A rod linkage keeps a robot's load level. Its fixed point stands on the turret, held up by this part. The datum is the centre of an upright machined face on the turret; "out" is away from that face.

- Turret face: 84 × 62 mm, four M8 threads at 58 × 38 mm, and two Ø10 dowels, 58 mm apart, on its level middle line, standing out 10 mm.
- Rod pin: axis square to the face, 75 mm toward the robot's rear (left, as one looks at the face) and 291.6 mm above the datum. Its shank is Ø27.96. Its Ø62 flange bears 47 mm out and is held by four M4 on Ø52.
- The rod's eye turns on the pin's other end, from 4 mm behind the plane of the face inward.
- Worst load: the elbow stalls on its stop, and the rod pushes with 3.9 kN, up to 1075 N m about the datum.
- A knock may bend it but must not break it.
- 400 a year.

Since a knock must not break it, the post is ductile iron. It is sand-cast, then faced and bored from both sides.

From a 36 mm thick foot, a short arm leads back to an upright bar with an eye at its top; arm and bar are 38 by 22 mm. Panels 3 mm deep lighten the bar's faces, where bending asks little. Where the arm leaves the foot, 1075 N m over about 5100 mm³ is 210 MPa, with some twist and sideways bending on top, below the iron's yield of 320 MPa. The inner corner between arm and bar has a radius of only 9 mm. The moment there is about 900 N m, or 176 MPa, and so tight a curve nearly doubles that at the inner edge, to about 350 MPa. A stall therefore makes a thin skin yield in this corner. The rest of the section stays below yield, and the iron's strength is 500 MPa, so the post doesn't break.

The four M8 screws, at 25 kN each and 35 mm from the centre, hold about 520 N m by friction. The dowels take the remaining 555 N m: 9.6 kN each. Half of the rod's own push, 1.95 kN, comes on top, which makes about 11.5 kN at most, or 147 MPa in shear. Without them the foot could slip, and the load would no longer hang level.

The Ø65 eye runs from 2 mm behind the face to 47 mm out. That gives the pin 49 mm of seat and leaves 2 mm to the rod's eye.

The model, in build123d:

```python
"""Post. X points to the robot's front, Y up and Z out. The datum lies at X 0, Y 0, Z 150."""

import math
from dataclasses import dataclass
from functools import cache
from build123d import *

SHOULDER_X, SHOULDER_Z = 180, 502.6
REAR_PIVOT = (-255, 100)  # the rod's pin, from the lower arm's pivot at SHOULDER_X, SHOULDER_Z
HERE, FLIP = Location(), Rot(180, 0, 0)
DRAFT = 1.5
SLOPE = math.tan(math.radians(DRAFT))
LEAD_IN = 0.5
DRILL_POINT = 0.3  # of the diameter, 118 degrees
PITCH = {3: 0.5, 4: 0.7, 5: 0.8, 6: 1, 8: 1.25, 10: 1.5, 12: 1.75}
TAP_DRILL = {3: 2.5, 4: 3.3, 5: 4.2, 6: 5, 8: 6.8, 10: 8.5, 12: 10.2}
CLEAR = {3: 3.4, 4: 4.5, 5: 5.5, 6: 6.6, 8: 9, 10: 11, 12: 13.5}


@dataclass(frozen=True)
class Holes:
    """Like holes. Each place lies on the face, with its Z pointing out of the metal."""

    places: list
    d: float
    depth: float
    kind: str = "through"  # or tapped, tapped through, reamed, flat
    counterbore: tuple = ()  # diameter, depth
    countersink: float = 0
    fine: float = 0  # the pitch, if it isn't coarse
    passage: float = 0  # how deep the drill goes, if it runs on into a room

    @property
    def pitch(self):
        return self.fine or PITCH.get(self.d, 1)

    @property
    def drill_d(self):
        if "tapped" in self.kind:
            return self.d - self.fine if self.fine else TAP_DRILL[self.d]
        return self.d - 0.2 if self.kind == "reamed" else self.d

    @property
    def drill_depth(self):
        return self.passage or self.depth + {"tapped": math.ceil(2 * self.pitch), "reamed": 2}.get(self.kind, 0)

    def section(self):
        r, core = self.d / 2, self.drill_d / 2
        mouth = [(r, 0)]
        if self.counterbore:
            mouth = [(self.counterbore[0] / 2, 0), (self.counterbore[0] / 2, -self.counterbore[1]), (r, -self.counterbore[1])]
        if self.countersink:
            mouth = [(self.countersink / 2, 0), (r, r - self.countersink / 2)]
        floor = [(0, -self.depth)]
        if self.kind in ("tapped", "reamed"):
            floor = [(core, -self.depth), (core, -self.drill_depth), (0, -self.drill_depth - DRILL_POINT * self.drill_d)]
        return [(0, 1), (mouth[0][0], 1), *mouth[1 - bool(self.countersink):], (r, -self.depth), *floor]


@dataclass(frozen=True)
class Seat:
    """Bored steps (diameter, depth from the face), the widest first, each with a lead-in."""

    places: list
    steps: list

    def section(self):
        corners, top = [(0, 1), (self.steps[0][0] / 2 + LEAD_IN, 1)], 0
        for d, depth in self.steps:
            corners += [(d / 2 + LEAD_IN, -top), (d / 2, -top - LEAD_IN), (d / 2, -depth)]
            top = depth
        return [*corners, (0, -top)]


def polar(radius, angle, centre=(0, 0)):
    return centre[0] + radius * math.cos(math.radians(angle)), centre[1] + radius * math.sin(math.radians(angle))


def circle_of(count, diameter, start=0, centre=(0, 0)):
    return [polar(diameter / 2, start + 360 * k / count, centre) for k in range(count)]


def corners_of(width, height, centre=(0, 0)):
    return [(centre[0] + u * width / 2, centre[1] + v * height / 2) for u, v in ((1, 1), (-1, 1), (-1, -1), (1, -1))]


def on_top(z, points=((0, 0),), frame=HERE):
    return [frame * Pos(x, y, z) for x, y in points]


def underneath(z, points=((0, 0),), frame=HERE):
    return [frame * Pos(x, y, z) * FLIP for x, y in points]


def outline(corners, plane=Plane.XY):
    """A face through corners (x, y) or (x, y, radius)."""
    points, stops = [Vector(*c[:2]) for c in corners], []
    for k, corner in enumerate(corners):
        here, radius = points[k], corner[2] if len(corner) > 2 else 0
        back, on = (points[k - 1] - here).normalized(), (points[(k + 1) % len(points)] - here).normalized()
        half = math.radians(back.get_angle(on)) / 2
        reach = radius / math.tan(half) if radius else 0
        crown = here + (back + on).normalized() * (radius / math.sin(half) - radius) if radius else None
        stops.append((here + back * reach, crown, here + on * reach))
    edges = []
    for (start, crown, end), following in zip(stops, stops[1:] + stops[:1]):
        edges += [Edge.make_three_point_arc(start, crown, end)] if crown else []
        edges.append(Edge.make_line(end, following[0]))
    return Face(Wire(edges)).moved(plane.location)


def turned(corners, angle=360):
    """A solid of revolution about Z through corners (r, z) or (r, z, radius)."""
    return Solid.revolve(outline(corners, Plane.XZ), angle, Axis.Z)


def barrel(radius, z0, z1, parting, round0=0, round1=0, at=(0, 0)):
    """A round boss along Z that has its draft from the parting, where its radius holds."""
    side = [(radius - SLOPE * abs(z - parting), z, r) for z, r in ((z0, round0), (z1, round1))]
    return Pos(*at) * turned([(0, z0), side[0], *[(radius, parting)] * (z0 < parting < z1), side[1], (0, z1)])


def inset(corners, amount):
    """An outline moved inward, with its radii following."""
    way, points, out = math.copysign(1, area(corners)), [Vector(*c[:2]) for c in corners], []
    for k, here in enumerate(points):
        into, on = (here - points[k - 1]).normalized(), (points[(k + 1) % len(points)] - here).normalized()
        moved = here + Vector(0, 0, way).cross(into + on) * (amount / (1 + into.dot(on)))
        out.append((moved.X, moved.Y, *(max(r - amount * way * math.copysign(1, into.cross(on).Z), 1) for r in corners[k][2:])))
    return out


def tapered(corners, z0, z1, edge=0, draft=DRAFT):
    """An outline drawn from z0 to z1, narrowing by the draft, with its far edge rounded."""
    narrow = inset(corners, abs(z1 - z0) * math.tan(math.radians(draft)))
    with BuildPart() as part:
        loft([outline(corners, Plane.XY.offset(z0)), outline(narrow, Plane.XY.offset(z1))], ruled=True)
        if edge:
            fillet(part.edges().group_by(Axis.Z)[-1 if z1 > z0 else 0], edge)
    return part.part.solid()


def drafted(corners, z0, z1, parting, edge=0):
    """An outline with its draft to both sides of the parting."""
    return tapered(corners, parting, z0, edge).fuse(tapered(corners, parting, z1, edge))


def area(corners):
    return sum(a[0] * b[1] - a[1] * b[0] for a, b in zip(corners, corners[1:] + corners[:1])) / 2


def machine(*features):
    """Cuts seats and holes into the piece that is being built."""
    add([place * cutter for feature in features for cutter in [turned(feature.section())] for place in feature.places], mode=Mode.SUBTRACT)


POST_PAD = (42, 280, 342, 150)  # half width, bottom, top, face
POST_MIDDLE = 311
POST_SPAN, DOWEL_D = 58, 10  # the dowels stand between the screws, and share the rear rod's moment with them
POST_SCREWS, POST_DOWELS = corners_of(POST_SPAN, 38), [(-POST_SPAN / 2, 0), (POST_SPAN / 2, 0)]
PIN_SHANK = 28
EYE_R = 32.5
PIN_EYE = (148, 197)
EYE_SCREWS = circle_of(4, 52)
POST_PARTING, POST_BAR, POST_FACE_Z = 167, (156, 178), 186
POST_EYE = (SHOULDER_X + REAR_PIVOT[0], SHOULDER_Z + REAR_PIVOT[1] - POST_MIDDLE)
POST_OUTLINE = [(-20, -24, 9), (-20, 14, 9), (POST_EYE[0] + 19, 14, 9), (POST_EYE[0] + 19, POST_EYE[1], 9), (POST_EYE[0] - 19, POST_EYE[1], 9), (POST_EYE[0] - 19, -24, 46)]
PANEL = 3
BLEND = 4
POST_PANEL = [(POST_EYE[0] + 13, -4, 6), (POST_EYE[0] + 13, POST_EYE[1] - 42, 6), (POST_EYE[0] - 13, POST_EYE[1] - 42, 6), (POST_EYE[0] - 13, 12, 12)]
POST_BORE = Seat(on_top(PIN_EYE[1], [POST_EYE]), [(PIN_SHANK, PIN_EYE[1] - PIN_EYE[0])])
POST_PIN_TAPS = Holes(on_top(PIN_EYE[1], EYE_SCREWS, Pos(*POST_EYE)), 4, 9, "tapped")
POST_HOLES = Holes(on_top(POST_FACE_Z, POST_SCREWS), CLEAR[8], POST_FACE_Z - POST_PAD[3], counterbore=(14.5, 9))
POST_DOWEL_SOCKETS = Holes(underneath(POST_PAD[3], POST_DOWELS), DOWEL_D, 11, "reamed")


def rounded_box(width, height, radius, centre=(0, 0)):
    return [(x, y, radius) for x, y in corners_of(width, height, centre)]


def sink_panels(corners, faces):
    """Sinks a panel into each face of a flat link, which leaves a raised edge."""
    add([tapered(corners, z - way / 2, z + way * PANEL, draft=20) for z, way in zip(faces, (1, -1))], mode=Mode.SUBTRACT)


@cache
def post_skin(stock=0):
    with BuildPart() as skin:
        add(drafted(POST_OUTLINE, *POST_BAR, POST_PARTING, 2.5))
        add(drafted(rounded_box(2 * POST_PAD[0], POST_PAD[2] - POST_PAD[1], 4), POST_PAD[3] - stock, POST_FACE_Z, POST_PARTING))
        add(barrel(EYE_R, PIN_EYE[0] - stock, PIN_EYE[1] + stock, POST_PARTING, at=POST_EYE))
        fillet(skin.edges(Select.NEW), BLEND)
        sink_panels(POST_PANEL, POST_BAR)
    return skin.part


with BuildPart() as post:
    add(post_skin())
    machine(POST_BORE, POST_PIN_TAPS, POST_HOLES, POST_DOWEL_SOCKETS)

result = post.part
```
